The lower half of a 215 g quadcopter's body carries everything else, 100,000 a year. In mm from the floor and a point on the midline 74 behind the nose's tip, nose toward -y, four arms swing 110° about (±26.5, -36.5) and (±26.5, 43.5), from 32° ahead and 26.5° behind square; their eyes, 8.6 high and bored 5.8, top out at z 47.2 and 21.2, a 3 mm stop lug hangs under each rear one, and 10 N may push 78.5 out. The upper half meets it at z 47.5 back to y -8, falling to 21.5 at y 24, with 3.5 spigots over the hinges and at (±23, -52.5); strip springs, 0.8 x 4.2, cross 13.5 ahead of each hinge pair, a 33 wide battery enters from behind at z 21.5, and two boards, a 7 mm button at (0, 44), a downward camera at (0, -17) and nose-camera brackets at (±16.5, -60) fasten to it. The battery's bay, which holds its plug, is screwed on at (±13.5, -31.6) and rests on posts at (±17.9, 26.8), all at z 21.6; a 30 wide light board stands in slots at y -61, and its lens sits in the nose's rim.

The shell has to hold four hinges and many small parts in place, so I mould it in ABS with 1.3 mm walls, and everything inside stands up from the floor. The arm windows run up to the seam, so the core forms them and no slide is needed.

Each eye turns on a post of about 5.5 mm and rests on a wider collar. The post is hollow from both ends: a socket 3 mm deep takes the upper half's spigot, a well below takes the screw head, and 1.4 mm of floor between them is clamped.

An opened rear arm gets a 3 mm thick shoulder beside its post for the lug, because 10 N at 78.5 mm is 785 N mm and the thin wall alone is a poor stop. Two long ribs at x ±13.5 are the battery's rails, and their slots also hold the rear spring. The slots are 1 mm wide, so the 0.8 mm strip can bow. Short slotted ribs hold the front one.

CAD program (CadQuery, mm):

```python
"""Lower shell."""

from math import cos, radians, sin, tan
import cadquery as cq

SMALL_PILOT = 1.1
SMALL_CLEAR = 1.6
BIG_CLEAR = 1.9
BIG_HEAD = 3.6
BOSS_D = 3.2
RIB = 1.2
WALL = 1.3
SEAM_FRONT, SEAM_REAR = 47.5, 21.5  # the seam of the shells falls along the waist
WAIST_X, WAIST_FRONT, WAIST_REAR = 22.5, -8, 24
BELLY_Z, BELLY_R = 5, 3.5
NOSE = [(0, -74.5, SEAM_FRONT, 80), (17, -72.5, SEAM_FRONT, 4.5), (29.5, -56, SEAM_FRONT, 14), (33.5, -24, SEAM_FRONT, 5)]
TAIL = [(WAIST_X, WAIST_REAR, SEAM_REAR, 40), (20.5, 57.5, SEAM_REAR, 4.5), (0, 59, SEAM_REAR, 120)]
TRAY_RIM = [(*row, 5) for row in [*NOSE, (17, 0, SEAM_FRONT, 2), (0, 1, SEAM_FRONT, 0)]]
HULL_Y = -47
HULL_Z = SEAM_FRONT + (WAIST_FRONT - HULL_Y) * (SEAM_FRONT - SEAM_REAR) / (WAIST_REAR - WAIST_FRONT)  # the falling seam, carried on forward
HULL_RIM = [(0, HULL_Y, HULL_Z, 0, 1), (WAIST_X, HULL_Y, HULL_Z, 6, 2), *[(*row, 2) for row in TAIL]]
KEEL_RIM = [(0, -39.5, 19, 0, 42), (22, -39.5, 19, 6, 22), (22, 58.5, 19, 6, 14), (0, 58.5, 19, 0, 14)]  # the hull tucks in toward the belly
WING = [(12, 23.2, 2), (35.5, 34, 3), (32, 52.5, 4), (19, 55, 4), (12, 53, 2)]  # x, y, corner radius of the rear hinge housing
WING_BOTTOM = 6.5
WING_SILL = 10.5
CHIN_Z, LEDGE_Z, CHIN_Y = 41.5, 37, -49.2  # undersides of the nose and of the front hinges, and the step between them
FOOT_AT, FOOT_W, FOOT_L = (26.5, 36), 6.4, 4.2
LENS_END = -58
LENS_SIDE_Z = 44.6
LENS_FRONT_Z = 46.2
LENS_FRONT_X = 15
NOSE_SCREW, NOSE_SPIGOT_Z = (23, -52.5), 44.3
RAIL_X, RAIL_NOTCH_Y = 13.5, 24  # the battery slides on two rails; the tail leads cross the right one in a notch
PIVOT_X, PIVOT_FRONT, PIVOT_REAR = 26.5, -36.5, 43.5
ANGLE_FRONT, ANGLE_REAR, FOLD = -32, 26.5, 110
POST_D, SPIGOT_D, SPIGOT_DEEP, POST_FLOOR = 5.6, 3.5, 3, 1.4
EYE_HUB_D = 7.9
EYE_H = 8.6
EYE_PLAY = 0.3
BOW_T = 0.8
BOW_H = 4.2
BOW_REACH = 13.5
STOP_FACE = -62
SHOULDER_T = 3
BAY_POST = (17.9, 26.8)
ARM_HALF = 6
ARM_TOP = 6
SPLIT = -5.2
AXIS_FRONT, AXIS_REAR = 46.5, SEAM_REAR - EYE_PLAY - ARM_TOP  # heights of the motors' axes
FLARE = 1.5
CAMERA_AT = (0, -60, 25.5)
CHEEK_X = 14.8
CHEEK_SCREW = 6.2
PACK_FRONT = -26
PACK_BOARD = (29, 15.5, 0.8)
PACK_BOARD_AT = (0, -16.9, 26.2)
SOCKET_X = -6
SOCKET = (9, 7, 5)
SOCKET_Z = PACK_BOARD_AT[2] + PACK_BOARD[2] + SOCKET[2] / 2
BAY_FRONT = PACK_FRONT - 1.1
BAY_SCREW_Y = -31.6
VIDEO_AT = (0, 7, 9.5)
VIDEO_HOLES = [(-9, -13.5), (9, 13.5)]
TAIL_BOARD, TAIL_AT, TAIL_HOLES = (24, 19, 1), (0, 44, 13.6), [(-9.5, 6.5), (9.5, -6.5)]  # it lies face down
LAMP_X = 8
NOSE_BOARD, NOSE_BOARD_AT = (30, 6, 1.2), (0, -61, CHIN_Z + WALL + 3)  # it stands, facing forward
DOWN_CAMERA_Y, DOWN_CAMERA_W, DOWN_OPTIC_D = -17, 8.5, 6
BUTTON_D = 7


def slope(angle):
    return tan(radians(angle))


def polar(r, angle):
    return cq.Vector(r * cos(radians(angle)), r * sin(radians(angle)), 0)


def both(x, y):
    return (x, y), (-x, y)


def pin(places, d, z0, z1, draft=0.5):
    """Bosses or core pins at these places (x, y) that grow from z0 and are d across at their free end z1."""
    height, foot, way = abs(z1 - z0), cq.Vector(0, 0, z0), cq.Vector(0, 0, 1 if z1 > z0 else -1)
    if draft:
        boss = cq.Solid.makeCone(d / 2 + height * slope(draft), d / 2, height, foot, way)
    else:
        boss = cq.Solid.makeCylinder(d / 2, height, foot, way)
    return cq.Workplane("XY").pushPoints(places).eachpoint(lambda loc: boss.moved(loc))


def rounded(corners, z, inset=0):
    """A wire at height z with corners (u, v, radius), counter-clockwise, moved in by inset."""
    points, ends = [cq.Vector(c[0], c[1], z) for c in corners], []
    for k, p in enumerate(points):
        back, on = (points[k - 1] - p).normalized(), (points[(k + 1) % len(points)] - p).normalized()
        half, into = back.getAngle(on) / 2, (back + on).normalized()
        convex = 1 if on.cross(back).z > 0 else -1
        p = p + into * (convex * inset / sin(half))
        r = max(corners[k][2] - convex * inset, 0.3) if len(corners[k]) > 2 and corners[k][2] else 0
        ends.append([p + back * (r / tan(half)), p + into * (r / sin(half) - r), p + on * (r / tan(half))] if r else [p])
    edges = []
    for arc, following in zip(ends, ends[1:] + ends[:1]):
        edges += [cq.Edge.makeThreePointArc(*arc)] if len(arc) > 1 else []
        edges.append(cq.Edge.makeLine(arc[-1], following[0]))
    return cq.Wire.assembleEdges(edges)


def lofted(sections):
    """The solid through sections, each a wire."""
    return cq.Workplane(obj=cq.Solid.makeLoft(sections, True))


def prism(corners, z0, z1, draft=0.5, inset=0):
    """A pad or pocket that grows from z0 and has this outline at its free end z1."""
    return lofted([rounded(corners, z0, inset - abs(z1 - z0) * slope(draft)), rounded(corners, z1, inset)])


def rib(x0, x1, y0, y1, z0, z1, draft=0.5, r=0):
    """The same, with a rectangle for its outline."""
    (x0, x1), (y0, y1) = sorted((x0, x1)), sorted((y0, y1))
    return prism([(x0, y0, r), (x1, y0, r), (x1, y1, r), (x0, y1, r)], z0, z1, draft)


def across(profile, half=150):
    """A side profile (y, z) drawn out to both sides of the middle."""
    return cq.Workplane("YZ", origin=(-half, 0, 0)).polyline(profile).close().extrude(2 * half)


def walls(rim, z0, z1, way, inset=0):
    """The solid from z0 to z1 inside flat walls that pass through a rim and lean in above it (way 1) or below it (way -1)."""
    planes = []
    for a, b in zip(rim, rim[1:] + rim[:1]):
        along = cq.Vector(*b[:3]) - cq.Vector(*a[:3])
        out = cq.Vector(along.y, -along.x, 0).normalized()
        normal = along.cross(cq.Vector(0, 0, 1) - out * (way * slope(a[4]))).normalized()
        planes.append((normal, normal.dot(cq.Vector(*a[:3])) - inset))

    def level(z):
        corners = []
        for row, (m, p), (n, q) in zip(rim, planes[-1:] + planes, planes):
            p, q, det = p - m.z * z, q - n.z * z, m.x * n.y - m.y * n.x
            corners.append(((p * n.y - q * m.y) / det, (q * m.x - p * n.x) / det, row[3] and row[3] - (inset if det > 0 else -inset)))
        return rounded(corners, z)

    return lofted([level(z0), level(z1)])


def whole(half):
    """A full rim from its half on +x."""
    other = [(-x, y, z, r, before[4]) for (x, y, z, r, _), before in zip(half[:0:-1], half[-2::-1])]
    return half[:-1] + other


def below_seam():
    return across([(-150, -40), (150, -40), (150, SEAM_REAR), (WAIST_REAR, SEAM_REAR), (WAIST_FRONT, SEAM_FRONT), (-150, SEAM_FRONT)])


def wings(z0, z1, way, lean, edge, inset):
    """Both housings of the rear hinges, above the seam (way 1) or below it (way -1), with a rounded outer edge."""
    wing = walls([(x, y, SEAM_REAR, r, lean) for x, y, r in WING], z0, z1, way, inset)
    wing = wing.faces(">Z" if way > 0 else "<Z").edges().fillet(max(edge - inset, 0.4))
    return wing.mirror("YZ", union=True)


def lower_form(inset):
    """The outside of the lower shell, or what lies that far inside it: hull, tray of the nose and front hinges, wings, feet."""
    step = CHIN_Y + 0.8 * inset
    tray = walls(whole(TRAY_RIM), LEDGE_Z - 1, SEAM_FRONT + 2 + inset, -1, inset).cut(
        across([(-90, 20), (20, 20), (20, LEDGE_Z + inset), (step + 1, LEDGE_Z + inset), (step, CHIN_Z + inset), (-90, CHIN_Z + inset)])
    )
    form = (
        walls([row for row in whole(KEEL_RIM) if row[0]], BELLY_Z + inset, SEAM_FRONT + 4, -1, inset)
        .faces("<Z").edges().fillet(BELLY_R - inset)
        .intersect(walls(whole(HULL_RIM)[1:], 0, SEAM_FRONT + 1 + inset, -1, inset))
        .union(tray)
        .union(wings(WING_BOTTOM + inset, SEAM_REAR + 1 + inset, -1, 2, 1.6, inset))
    )
    for x, y in both(*FOOT_AT):
        form = form.union(rib(x - FOOT_W / 2 + inset, x + FOOT_W / 2 - inset, y - FOOT_L / 2 + inset, y + FOOT_L / 2 - inset, WING_BOTTOM + WALL + 0.5, inset, 6, 1.7 - inset))
    return form


HINGES = [(PIVOT_FRONT, SEAM_FRONT), (PIVOT_REAR, SEAM_REAR)]  # y, seam height


def arm_windows():
    """The four openings in which the arms swing. Their ends are the arms' stops; an opened rear arm has a shoulder too."""
    windows = cq.Workplane("XY")
    for (y, seam), axis, first, sill in zip(HINGES, (AXIS_FRONT, AXIS_REAR), (ANGLE_FRONT, ANGLE_REAR - FOLD), (LEDGE_Z + WALL, WING_SILL)):
        half = ARM_HALF - (seam - EYE_PLAY - EYE_H - axis - SPLIT) * slope(1) + 0.02
        start, end = polar(half, first - 90), polar(half + FLARE * (y > 0), first + FOLD + 90)
        fan = [start, start + polar(26, first), polar(34, first + FOLD / 2), end + polar(26, first + FOLD), end]
        windows = windows.union(prism([(PIVOT_X + p.x, y + p.y) for p in fan], seam + 8, sill))
    return windows.mirror("YZ", union=True)


def lens_notch():
    """What the lower shell's rim leaves free for the light lens: shallow across the nose, deep at its sides."""
    notch = rib(-40, 40, -85, LENS_END, SEAM_FRONT + 3, LENS_FRONT_Z, 1)
    for side in (1, -1):
        notch = notch.union(rib(side * LENS_FRONT_X, side * 40, -85, LENS_END, SEAM_FRONT + 3, LENS_SIDE_Z, 1).translate((0, -0.03, 0)))
    return notch


def screw_posts():
    """Where the six shell screws stand: x, y, underside of the shell, height of the spigot's end, top of the post."""
    posts = [(x, y, low, seam - SPIGOT_DEEP, seam) for (at, seam), low in zip(HINGES, (LEDGE_Z, WING_BOTTOM)) for x, y in both(PIVOT_X, at)]
    return posts + [(x, y, CHIN_Z, NOSE_SPIGOT_Z, NOSE_SPIGOT_Z + 1) for x, y in both(*NOSE_SCREW)]


def tail_board_holes():
    return [(TAIL_AT[0] - x, TAIL_AT[1] + y) for x, y in TAIL_HOLES]


def video_holes():
    return [(VIDEO_AT[0] + x, VIDEO_AT[1] + y) for x, y in VIDEO_HOLES]


def cheek_screws():
    return [p for y in (-CHEEK_SCREW, CHEEK_SCREW) for p in both(CHEEK_X + BOSS_D / 2 + 0.1, CAMERA_AT[1] + y)]


def slit(y, width, top, floor):
    """A notch across a rib, with a lead-in at both sides."""
    side = [(width / 2, floor), (width / 2 + (top - floor) * slope(0.5), top - 0.5), (width / 2 + 1, top + 0.5)]
    return across([(y + s * u, z) for s in (1, -1) for u, z in side[::s]])


def bow_slot(y, seam, top):
    """It is wide enough to let the spring's bar bow."""
    return slit(y - BOW_REACH, BOW_T + 0.2, top, seam - EYE_PLAY - BOW_H)


def stop_shoulders():
    """A thick rib from each rear post to the wall, on which the opened arm bears with its lug."""
    outline = [(1, 0.06), (8, 0.06), (8, 0.5), (5.6, SHOULDER_T), (1, SHOULDER_T)]
    return (
        prism(outline, WING_BOTTOM + WALL - 0.3, SEAM_REAR - 2 * EYE_PLAY - EYE_H)
        .rotate((0, 0, 0), (0, 0, 1), ANGLE_REAR + STOP_FACE)
        .translate((PIVOT_X, PIVOT_REAR, 0))
        .mirror("YZ", union=True)
    )


floor, chin = BELLY_Z + WALL, CHIN_Z + WALL
inside = cq.Workplane("XY")
for x in (RAIL_X, -RAIL_X):  # battery rails, which hold the rear detent spring too
    rail = rib(x - RIB / 2, x + RIB / 2, BAY_SCREW_Y, 60, floor - 1, SEAM_REAR).cut(bow_slot(PIVOT_REAR, SEAM_REAR, SEAM_REAR))
    if x < 0:
        rail = rail.cut(slit(RAIL_NOTCH_Y, 2.4, SEAM_REAR, 12.5))
    inside = inside.union(rail)
    y, top = PIVOT_FRONT - BOW_REACH, SEAM_FRONT - EYE_PLAY - 0.5  # slots of the front one
    inside = inside.union(rib(x - RIB / 2, x + RIB / 2, y - 3.5, y + 3.5, LEDGE_Z + WALL - 1, top).cut(bow_slot(PIVOT_FRONT, SEAM_FRONT, top)))
inside = inside.union(rib(SOCKET_X - 2, SOCKET_X + 2, BAY_FRONT - 3.8, BAY_FRONT - 2.2, floor - 1, SOCKET_Z - 3.5))  # under the battery plug
for places, top in ((both(RAIL_X, BAY_SCREW_Y), SEAM_REAR + 0.1), (video_holes(), VIDEO_AT[2]), (tail_board_holes(), TAIL_AT[2] - TAIL_BOARD[2])):
    inside = inside.union(pin(places, BOSS_D, floor - 1, top))
    inside = inside.cut(pin(places, SMALL_PILOT, top + 1, max(top - 4.6, floor - 0.3), 0))
inside = inside.union(pin(both(*BAY_POST), 2.4, floor - 1, SEAM_REAR + 0.1))
half = DOWN_CAMERA_W / 2 + 0.1  # pocket of the downward camera
inside = inside.union(
    rib(-half - RIB, half + RIB, -half - RIB, half + RIB, floor - 1, floor + 2.5)
    .cut(rib(-half, half, -half, half, floor + 3, floor))
    .translate((0, DOWN_CAMERA_Y, 0))
)
inside = inside.union(pin([TAIL_AT[:2]], BUTTON_D + 2.4, floor - 1, floor + 0.6))  # guide of the power button
x, y, t = NOSE_BOARD[0] / 2, NOSE_BOARD_AT[1], NOSE_BOARD[2]
for side in (1, -1):  # slots of the light board
    inside = inside.union(
        rib(side * (x - 1.2), side * (x + 1.05), y - t - 1, y + 1, chin - 1, chin + 3.4)
        .cut(rib(0, side * (x + 0.05), y - t - 0.03, y + 0.03, chin + 4, chin))
    )
inside = inside.union(stop_shoulders()).intersect(lower_form(WALL / 2))

shell = (
    lower_form(0)
    .cut(lower_form(WALL))
    .intersect(below_seam())
    .cut(arm_windows())
    .cut(lens_notch())
    .union(inside)
)
for k, (x, y, low, end, top) in enumerate(screw_posts()):
    at = [(x, y)]
    shell = shell.union(pin(at, POST_D - 0.15, low + 0.5, top))
    if k < 4:  # the collar on which an eye turns
        shell = shell.union(pin(at, EYE_HUB_D - 1, low + 0.5, top - EYE_PLAY - EYE_H))
    shell = (
        shell.cut(pin(at, SPIGOT_D + 0.1, top + 1, end))
        .cut(pin(at, BIG_HEAD - 0.1, low - 1, end - POST_FLOOR))
        .cut(pin(at, BIG_CLEAR, low, end + 1, 0))
    )
shell = shell.cut(pin(cheek_screws(), SMALL_CLEAR, CHIN_Z - 1, chin + 0.01, 0))
shell = shell.cut(rib(-4.5, 4.5, CAMERA_AT[1] - 3, CAMERA_AT[1] + 6.5, CHIN_Z - 1, chin + 0.1, 0, 1))  # way of the camera's cable
for places, d in (([(0, DOWN_CAMERA_Y)], DOWN_OPTIC_D + 0.3), ([TAIL_AT[:2]], BUTTON_D + 0.3), (both(LAMP_X, TAIL_AT[1]), 2)):
    shell = shell.cut(pin(places, d, BELLY_Z - 1, floor + 1, 0))
vents = cq.Workplane("XY", origin=(0, VIDEO_AT[1], BELLY_Z)).rarray(11, 3, 2, 7).box(7, 1.3, 4)  # vents under the video module
shell = shell.cut(vents)

result = shell
```
